- A swivel castor beside a stacker's drive wheel moves up and down on springs. This part joins the castor to its guide columns.
- Datum: the centre of the castor's top plate.
- Below: the castor's plate, 100 × 110 with 9 mm holes on 72 × 84. A loose 4 mm shim of the same outline lies between and must come out when the drive tyre has worn. Both need a flat face.
- Above: two upright steel columns, 64 apart along the 110 side, with flat feet 28 in diameter that can be tapped.
- A spring of 41 mm outside diameter stands round each column and presses with up to 475 N.
- At the end of its travel the castor may take its full rating, 400 kg. Its wheel trails 35 mm from the swivel axis, to any side.
- 600 a year, indoors.

The castor's plate already sets a 100 × 110 mm outline, and the springs stay inside it: 32 + 20.5 mm is 52.5, against 55 mm. So this is a flat S235 plate, laser-cut and zinc-plated, with its holes drilled in a jig.

The thickness comes from the screws. Each column is held from below by an M10 countersunk screw, because castor and shim must lie flat. With the head set 0.5 mm deep the countersink takes about 6.2 mm, and a 12 mm plate keeps 5.8 mm of steel above it.

The same 12 mm gives the castor's M8 screws enough thread in the plate itself. Four tapped holes on 72 × 84 mm take them from below, so a fitter can drop the castor and remove the shim without reaching a nut above. At full load the plate bends most when the wheel trails square to the line of the columns: 400 kg × 9.81 × 35 mm is 137 N m. Even if the section through the two countersinks took it all, 110 − 2 × 23.4 = 63.2 mm wide and 12 mm thick, the stress would be 137,000 / (63.2 × 12² / 6), about 90 MPa, against S235's yield of 235 MPa.

CAD program (CadQuery, mm):

```python
"""Castor slide. The castor is bolted under it; columns and springs stand on it.

z = 0 is its underside, which lies the shim's 4 mm above the castor's plate.
"""

import cadquery as cq

SIDES = (-1, 1)
CLEAR = {3: 3.4, 4: 4.5, 5: 5.5, 6: 6.6, 8: 9, 10: 11, 12: 13.5, 16: 17.5}
SINK = 2.24  # head of an ISO 10642 screw, in thread diameters


def grid(half_x, half_y, x=0, y=0):
    return [(x + i * half_x, y + j * half_y) for i in SIDES for j in SIDES]


CASTOR_BOLTS = grid(36, 42)
CASTOR_PLATE = (100, 110, 10)
SLIDE_T = 12
COLUMNS = [(0, -32), (0, 32)]


def countersunk(body, size, places, sunk=0):
    """Clearance holes with the seat of an ISO 10642 head, sunk into the underside."""
    return (
        body.faces("<Z")
        .workplane(origin=(0, 0, 0))
        .pushPoints(places)
        .cskHole(CLEAR[size], SINK * size + 2 * sunk, 90)
    )


length, width, radius = CASTOR_PLATE
part = (
    cq.Workplane("XY")
    .box(length, width, SLIDE_T, centered=(True, True, False))
    .edges("|Z")
    .fillet(radius)
    .faces(">Z")
    .workplane(origin=(0, 0, 0))
    .pushPoints(CASTOR_BOLTS)
    .hole(8)
)
part = countersunk(part, 10, COLUMNS, 0.5)

result = part
```
